The camera pod of a racing quadcopter stands on a 2 mm deck plate and has to be held down without screws. Four of these pieces do it, each tying one end of a cross rod to the deck.

Measured from the rod's axis:
- The rod is 5 mm in diameter and horizontal. It is pushed in endwise after this piece is in place.
- The deck's top lies 5 mm below the axis, its underside 7 mm below.
- The deck has a slot straight under the rod, 8.3 mm across the rod and 4.2 mm along it, with 1.1 mm corners. The piece enters from below.
- Above the deck, a side plate stands 2.3 mm from the slot's centre, along the rod. On that side the deck ends 4.8 mm from the slot's centre. The pod's shell leaves 4.8 mm above the axis.
- It must keep pulling the pod down, with no rattle, through vibration and crashes, and let go for repairs.
- Yearly need: 1,600.

A constant pull without a screw means a piece that is stretched in place, so it has to be rubbery. TPU stretches, survives knocks and can be injection moulded in one shot, which suits 1,600 a year.

A stem passes up through the deck and ends in an eye for the rod; a pad 12 x 8.5 x 2 mm stays underneath, set 0.55 mm towards the side plate, where it ends flush with the deck's edge. From the eye's axis to the pad's face is 6.7 mm, but the fitted distance is 7 mm. The piece is therefore stretched by 0.3 mm, or 4.5%, and draws the pod down.

The stem is 8.5 x 4.4 mm, 0.2 mm too thick for the slot each way, so it cannot rattle. The eye is no wider than the stem and so follows it through. Its bore is 4.8 mm, tight on the 5 mm rod, with a 0.4 mm lead at both ends to guide the rod in. About 1.9 mm of wall remains beside the bore.

The model, in FreeCAD:

```python
"""Foot. Pushed up through the deck and stretched onto a cross rod, whose axis is this piece's z: it draws the side plates down on the deck. Here y is up, and z points to the nearby side plate."""

import FreeCAD as App
import Part
from FreeCAD import Vector

PLATE_T = 2
CROSS_D = 5
TAIL_LOW = (-51, 5)
FOOT_PAD, FOOT_PAD_Y = (12, 8.5, 2), 12.25
FOOT_STEM, FOOT_STEM_Y, FOOT_STEM_R, FOOT_EYE_LEAD = (8.5, 4.4), 11.7, 1.2, 0.4
FOOT_GRIP, FOOT_STRETCH = 0.2, 0.3  # the soft feet are so much too thick for their slots, too tight in the eye, and too short
PRINT_PLAY = 0.3


def turned(section):
    """A solid of revolution about z, from its section (r, z)."""
    points = [Vector(r, 0, z) for r, z in section]
    face = Part.Face(Part.makePolygon(points + points[:1]))
    return face.revolve(Vector(0, 0, 0), Vector(0, 0, 1), 360)


def rounded_block(size, radius, low, high, z=0):
    """A block from y = low to high, centred on x = 0 and the given z, with its edges along y rounded."""
    width, depth = size
    block = Part.makeBox(width, high - low, depth, Vector(-width / 2, low, z - depth / 2))
    return block.makeFillet(radius, [e for e in block.Edges if e.BoundBox.YLength > 1])


eye, under = FOOT_STEM[0] / 2, FOOT_STRETCH - TAIL_LOW[1] - PLATE_T
bore, side = (CROSS_D - FOOT_GRIP) / 2, FOOT_STEM[1] / 2

bottom = under - FOOT_PAD[2]
pad = rounded_block(FOOT_PAD[:2], 2.5, bottom, under, FOOT_PAD_Y - FOOT_STEM_Y)
pad = pad.makeFillet(0.8, [e for e in pad.Edges if e.CenterOfMass.y < bottom + 0.01])

# the stem, with its top round about the eye
stem = rounded_block(FOOT_STEM, FOOT_STEM_R, under, eye + 1)
r, low, back = eye + PRINT_PLAY / 2, under - eye, -FOOT_STEM[1]
outline = Part.Wire([
    Part.makePolygon([Vector(-r, 0, back), Vector(-r, low, back), Vector(r, low, back), Vector(r, 0, back)]),
    Part.Arc(Vector(r, 0, back), Vector(0, r, back), Vector(-r, 0, back)).toShape(),
])
stem = stem.common(Part.Face(outline).extrude(Vector(0, 0, 2 * FOOT_STEM[1])))

foot = pad.fuse(stem).removeSplitter()
foot = foot.cut(turned([(0, -side), (bore + FOOT_EYE_LEAD, -side), (bore, FOOT_EYE_LEAD - side), (bore, side - FOOT_EYE_LEAD), (bore + FOOT_EYE_LEAD, side), (0, side)]))

result = foot
Part.show(result)
```
